- Conductor that enters the fixed end of a vacuum interrupter and holds its stationary contact.
- Datum: the underside of the copper terminal above it; distances run down from there.
- Terminal: Ø60 mm, with a Ø13 mm hole. An M12 screw comes through it and reaches 20 mm below the datum, tightened to 28 N m.
- End cap that closes the vacuum: 1 mm steel, its floor from 8 to 9 mm, with a Ø35.1 mm hole. The joint must stay vacuum-tight.
- Contact: its back lies at 62 mm and has a socket Ø20.1 mm, 4.5 mm deep.
- 1,250 A continuous, 31.5 kA for 3 s; the closed contacts press with 3.1 kN.
- The interrupter is sealed in a vacuum furnace, then epoxy is cast round it.
- Three per breaker, 1,800 a year.

Oxygen-free copper is the choice because this part is brazed in a vacuum furnace and then stays in the vacuum, where copper that gives off gas would spoil it. Brazing also leaves it soft, which governs the thread.

The M12 hole is 26 mm deep, so the screw engages over its full 20 mm. At 28 N m it pulls with about 28 / (0.2 × 0.012) = 11.7 kN, or 15 MPa of shear over the thread's cylinder. The hole is blind, so no leak path runs through the stem.

A Ø50 × 8 mm head gives the current a broad seat on the terminal. Its underside gives the cap a brazing face about 7 mm wide. The neck is Ø35 mm. Beside the tapped hole 849 mm² remains, so 1,250 A makes 1.5 A/mm².

At the lower end a Ø20 × 4 mm spigot centres the contact for brazing. The stem is round throughout, so it is turned from bar.

The model, in FreeCAD:

```python
"""Fixed stem, drawn upside down: z = 0 is the terminal's underside, and z grows toward the contact, which is down in the breaker."""

import FreeCAD as App
import Part
from FreeCAD import Vector

STEM_HEAD, STEM_NECK_D, STEM_SPIGOT, STEM_TAP = (50, 8), 35, (20, 4), 26  # the interrupter's sizes count down from the fixed stem's end
ARC_T = 12
ARC_FACE = 74

(head, shoulder), (spigot, reach), seat = STEM_HEAD, STEM_SPIGOT, ARC_FACE - ARC_T

stem = Part.makeCylinder(head / 2, shoulder).multiFuse([
    Part.makeCylinder(STEM_NECK_D / 2, seat - shoulder, Vector(0, 0, shoulder)),
    Part.makeCylinder(spigot / 2, reach, Vector(0, 0, seat)),
]).removeSplitter()
top = [e for e in stem.Edges if abs(e.CenterOfMass.z - (seat + reach)) < 1e-6]
stem = stem.makeChamfer(0.5, top)
stem = stem.cut(Part.makeCylinder(12 / 2, STEM_TAP))

result = stem
Part.show(result)
```
